A cart's steering tiller hinges between two upright plates, 33 mm apart inside, on a level steel base 55.2 mm below the hinge axis. The base reaches from 20 mm behind the axis to a bolt's washer 39.5 ahead. The hinge pin is 15.95 mm thick. The tiller's lower end is a 32 mm square tube whose tail reaches 38 mm past the axis. At rest the tiller leans back 24° from upright, and it folds back another 60°; 10 mm dowels across the plates must stop it at both ends. An M8 × 1 proximity switch must see the tail over the middle of that fold, from 28° to 52°; a 12 mm hole across the tail, 28 mm past the axis and 2 mm off its centre line, uncovers the switch again for the rest. The operator may push with 200 N, 0.68 m above the hinge. Each cart takes two plates, so 400 a year.

The stops set the load. They act on the tail 28 mm from the hinge, 10 mm short of its end, so a 200 N push becomes 200 × 0.68 / 0.028 = 4.9 kN, or 2.4 kN for each plate. In 6 mm S355 a 10 mm dowel then bears with 40 MPa.

Each dowel lies 21 mm to one side of the tail's centre line, half the tube plus half the dowel. Both holes therefore end up 35 mm from the hinge. They are 9.97 mm, for a press fit.

The plate is laser-cut, and its outline wraps the holes: 20 mm radius round the pin and 11 round the dowels, which leaves 6 mm of steel. It stands on a 54 mm foot, welded to the base. Pin and dowel holes are bored through both plates together after welding, so that the tail meets both sides at once.

The threaded hole for the switch lies 28 mm ahead of the hinge and 6° below level, where the tail arrives as it folds.

CAD program (build123d, mm):

```python
"""Tiller fork. X runs forward from the cart's front axle, Y up from the floor, Z through the plate; the hinge axis is at TILLER_PIVOT."""

import math
from functools import cache
from build123d import *

KEEL_Y, PLATE_T = 39, 6
RAIL_Y = KEEL_Y + PLATE_T
POST = (90, 140, 4)
BALLAST_T = 30
STEER_X = -1168
NECK_Z = (400, 598)
END_FLOAT = 0.8  # gap between the steel base and the steering tube under it
QUADRANT_Z = NECK_Z[1] + END_FLOAT
QUADRANT_T = 12
TILLER = (32, 32, 3)
TILLER_PIVOT, TILLER_RAKE, TILLER_FOLD = (-1226, 666), 24, 60
TILLER_STOP = 28
DOWEL_D = 10
DOWEL_HOLE = 9.97
FORK_T = 6
FORK_Y = TILLER[0] / 2 + 0.5
ARBOR = (26, 33)
SENSOR_ANGLE = -6
SQUARE = (45, 45, 2)
EAR_GAP = 0.5
OUTER = (100, 140, 4)
EAR_Y = 110
EAR_T = 8
NOSE_Y = 42
ARM_Y = 26
BOOM_WIDE, NOSE_WIDE, ARM_WIDE = OUTER[0] + 2 * PLATE_T, 2 * (NOSE_Y + PLATE_T), 2 * (ARM_Y + PLATE_T)
PINS = {  # diameter, length
    "Pivot pin": (35, BOOM_WIDE), "Lift pin": (30, BOOM_WIDE), "Foot pin": (30, 2 * RAIL_Y), "Telescope pin": (20, BOOM_WIDE),
    "Rod pin": (20, 48), "Roller pin": (16, BOOM_WIDE), "Guide rod": (30, 2 * (EAR_Y + EAR_T)), "Nose pin": (25, NOSE_WIDE),
    "Link pin": (25, ARM_WIDE), "Tiller pin": (16, 2 * (FORK_Y + FORK_T + ARBOR[1]) + 0.6), "Ballast pin": (20, POST[0] + 2 * BALLAST_T),
    "Leg pin": (20, SQUARE[1] + 2 * (EAR_GAP + PLATE_T))}


def sin(angle):
    return math.sin(math.radians(angle))


def cos(angle):
    return math.cos(math.radians(angle))


def polar(radius, angle, centre=(0, 0)):
    return centre[0] + radius * cos(angle), centre[1] + radius * sin(angle)


def heading(a, b):
    return math.degrees(math.atan2(b[1] - a[1], b[0] - a[0]))


TILLER_STOPS = [polar(way * (TILLER[1] + DOWEL_D) / 2, angle + 90, polar(TILLER_STOP, angle, TILLER_PIVOT)) for way, angle in ((-1, TILLER_RAKE - 90), (1, TILLER_RAKE + TILLER_FOLD - 90))]
TILLER_SENSOR = polar(TILLER_STOP, SENSOR_ANGLE, TILLER_PIVOT)


def belt(*corners):
    """An outline drawn anticlockwise round points (x, y) and circles (x, y, r); a negative r is a hollow."""
    wheels = [(c[0], c[1], c[2] if len(c) > 2 else 0) for c in corners]
    runs = []
    for a, b in zip(wheels, wheels[1:] + wheels[:1]):
        out = heading(a, b) - 90 - math.degrees(math.asin((b[2] - a[2]) / math.dist(a[:2], b[:2])))
        runs.append((polar(a[2], out, a), polar(b[2], out, b), out))
    with BuildSketch() as outline:
        with BuildLine():
            for wheel, before, after in zip(wheels, runs[-1:] + runs, runs):
                turn = (after[2] - before[2]) % 360 if wheel[2] > 0 else -((before[2] - after[2]) % 360)
                if wheel[2]:
                    ThreePointArc(before[1], polar(wheel[2], before[2] + turn / 2, wheel), after[0])
                Line(after[0], after[1])
        make_face()
    return outline.sketch


def holes(d, *places):
    """Holes right through, along Z."""
    with Locations(*places):
        Hole(d / 2)


@cache
def make_tiller_fork():
    base = QUADRANT_Z + QUADRANT_T
    with BuildPart() as fork:
        extrude(belt((STEER_X - 74, base), (STEER_X - 20, base), (*TILLER_STOPS[1], 11), (*TILLER_PIVOT, 20), (*TILLER_STOPS[0], 11)), FORK_T)
        holes(PINS["Tiller pin"][0], TILLER_PIVOT)
        holes(DOWEL_HOLE, *TILLER_STOPS)
        holes(8, TILLER_SENSOR)  # M8 x 1
    return fork.part


result = make_tiller_fork()
```
